When a 600 V, 100 A switch blade leaves its jaw it draws an arc. Five of these parts per pole stand across the blade's path to split and cool that arc. Datum: the blade's pivot axis.
- Blade: 3.2 mm thick; its tip sweeps a radius of 62 mm and passes through each part without touching.
- Each part lies in a plane through the pivot axis, 7° from the next.
- Two fibre cheeks, 2 mm thick, hold it between inner faces 29 mm apart. Each has two round 3.4 mm holes per part, at radii of 60.5 and 69.5 mm.
- The parts also hold the cheeks together as a cassette, without screws.
- Room: between radii of 32 and 80 mm.
- Three poles, 2,000 switches: 30,000 a year. Cutting dies pay above 5,000.

Steel draws an arc toward itself, which copper or brass would not do, so the plate is DC01. At 30,000 a year it is blanked in a die from 1.5 mm sheet, then nickel plated.

The body is 29 mm wide, so its edges set the distance between the cheeks. It reaches from 50 to 75 mm radius. A notch opens toward the pivot, 11 mm wide at its mouth and 6 mm at its end. At the blade's tip 2 mm stays free on each side, and the notch ends almost 4 mm beyond the tip. The arc can follow the taper inward, away from the blade.

Each side has two tabs, 3 mm wide and 9 mm apart, so the plate can't turn in the cheeks. A tab's diagonal is 3.35 mm and just enters the 3.4 mm round hole. Its end is staked to a head 4.5 mm wide, which locks the cheek without a screw.

The model, in CadQuery:

```python
"""Arc plate. The origin lies 65 mm from the blade's pivot axis, midway between the tabs; X runs along that axis and +Z points away from it."""

import cadquery as cq

SKIN = 1.5
CHUTE_W = 29
CHEEK_T = 2
TAB_W = 3
TAB_PITCH = 9

staked = True

w, grip, head = CHUTE_W / 2, CHUTE_W + 2 * CHEEK_T, 0.8

plate = (
    cq.Workplane("XZ")
    .polyline([(-w, -15), (w, -15), (w, 10), (-w, 10)])
    .close()
    .extrude(SKIN / 2, both=True)
    .edges("|Y")
    .fillet(1.5)
)

tabs = (
    cq.Workplane("XZ")
    .rarray(1, TAB_PITCH, 1, 2)
    .rect(grip + (0 if staked else 3 * head), TAB_W)
    .extrude(SKIN / 2, both=True)
)
if staked:
    heads = (
        cq.Workplane("XZ")
        .rarray(grip + head, TAB_PITCH, 2, 2)
        .rect(head, 1.5 * TAB_W)
        .extrude(SKIN / 2, both=True)
    )
    tabs = tabs.union(heads)

notch = (
    cq.Workplane("XZ")
    .polyline([(-6, -18), (6, -18), (3, 1), (-3, 1)])
    .close()
    .extrude(SKIN, both=True)
    .edges("|Y")
    .fillet(2)
)

result = plate.union(tabs).cut(notch)
```
